The long middle of a painting robot's forearm is yours. It joins two A356 castings for good; their shoulders face each other 425 and 1350 mm ahead of the elbow's axis. Their ends will be turned to suit your section, but need some wall of their own round a clear way of 84 mm, through which the drive shafts are fitted.

Design load: the wrist jams and pushes sideways with 1420 N, 1565 mm ahead of the elbow's axis. In normal work it carries an 8 kg tool, on a flange 1655 mm ahead of the same axis, and should hardly bend. Every kilogram here loads two joints behind it. Overspray settles on the outside and is wiped off with solvent. 200 a year.

A round tube of 105 × 5 mm in 6061-T6 does the job: light, easy to wipe, and weldable to the A356 ends.

Its 95 mm bore leaves the castings' spigots about 5 mm of wall round the 84 mm way. The jam puts 1420 × (1.565 − 0.425) = 1620 N m on the rear end. With a section modulus of 37,500 mm³ that is 43 MPa, well under what welded 6061 keeps beside the seam. The 8 kg tool hangs 305 mm beyond the front end, and the tube's bending lowers it by about 0.35 mm.

At 925 mm long it weighs 3.9 kg; steel of the same section would weigh 11.4. It needs two square saw cuts and a weld bevel at each end. Between a plain end and a square shoulder, a seam laid from outside may not melt through the 5 mm wall: if it reaches only 3 mm deep, the jam's 43 MPa become 68, and an open notch stays beneath. So the outer edge of each end has a bevel of 3.5 mm at 45°, which leaves 1.5 mm of square face to melt through. Paint follows after welding, so that it covers the seams too.

The part in build123d (millimetres):

```python
"""Forearm tube."""

import math
from collections import namedtuple
from build123d import *

Round = namedtuple("Round", "outside inside")  # corners (d, z) of a turned piece
PITCH = {3: 0.5, 4: 0.7, 5: 0.8, 6: 1, 8: 1.25, 10: 1.5, 12: 1.75, 16: 2}
FOREARM = 1565
TUBE_D = 105
TUBE_WALL = 5
ROOT_END = 425
TIP_END = 215
TUBE_BEVEL = 3.5  # at 45 degrees, so that the seam melts through the wall


def outline(corners, plane=Plane.XY):
    """A sketch through corners (x, y) or (x, y, radius)."""
    ends, arcs = [], []
    for k, (x, y, *radius) in enumerate(corners):
        at, r = Vector(x, y), sum(radius)
        a, b = ((Vector(*corners[i % len(corners)][:2]) - at).normalized() for i in (k - 1, k + 1))
        half = math.radians(a.get_angle(b)) / 2
        ends.append((at + a * (r / math.tan(half)), at + b * (r / math.tan(half))))
        arcs.append([Edge.make_three_point_arc(ends[k][0], at + (a + b).normalized() * (r / math.sin(half) - r), ends[k][1])] if r else [])
    return plane * Face(Wire([e for k in range(len(corners)) for e in (Edge.make_line(ends[k - 1][1], ends[k][0]), *arcs[k])]))


def spun(corners, plane=Plane.XY):
    """The solid of revolution with corners (d, z) about the plane's normal."""
    return Solid.revolve(outline([(d / 2, *rest) for d, *rest in corners], Plane.XZ), 360, Axis.Z).moved(plane.location)


def turned(section, plane=Plane.XY, mode=Mode.ADD):
    """Revolves a Round, or a list of corners (d, z), about the plane's normal."""
    if isinstance(section, Round):
        section = section.outside + (section.inside or [(0, section.outside[0][1]), (0, section.outside[-1][1])])[::-1]
    revolve(plane * outline([(d / 2, *rest) for d, *rest in section], Plane.XZ), Axis(plane.origin, plane.z_dir), mode=mode)


def drill(*patterns):
    """Holes; a tapped or reamed one has its lead-in, and its pilot runs on beyond it."""
    for h in patterns:
        top = h.head[1] if h.head else 0
        corners = [(0, 3), (h.head[0], 3), (h.head[0], -top)] if h.head else [(0, 0)]
        if h.kind == "sink":
            corners += [(2 * h.d, 0), (h.d, -h.d / 2), (h.d, -h.depth), (0, -h.depth)]
        elif h.kind == "drill":
            corners += [(h.d, -top), (h.d, -h.depth), (0, -h.depth)]
        else:
            pilot, end = pilot_of(h)
            corners += [(h.d + 0.6, -top), (h.d, -top - 0.3), (h.d, -h.depth), (pilot, -h.depth), (pilot, -end), (0, -end - 0.18 * pilot)]
        tool = spun(corners)
        add([tool.moved(place) for place in seats(h, 0)], mode=Mode.SUBTRACT)


def pilot_of(holes):
    """The drill under a tap or reamer, and its depth."""
    return (round(holes.d - PITCH[holes.d], 2), holes.depth + 2 * PITCH[holes.d]) if holes.kind == "tap" else (holes.d - 0.2, holes.depth + 1)


def seats(holes, lift=None):
    """Where the heads bear: in the counterbores, or so far above the face."""
    return [holes.plane.location * Pos(x, y, lift if lift is not None else -holes.head[1] if holes.head else 0) for x, y in holes.points]


def round_piece(section, *patterns):
    with BuildPart() as part:
        turned(section)
        drill(*patterns)
    return part.part


d = TUBE_D
wall = TUBE_WALL
z0 = ROOT_END
z1 = FOREARM - TIP_END

bevel = TUBE_BEVEL

result = round_piece([(d - 2 * wall, z0), (d - 2 * bevel, z0), (d, z0 + bevel), (d, z1 - bevel), (d - 2 * bevel, z1), (d - 2 * wall, z1)])
```
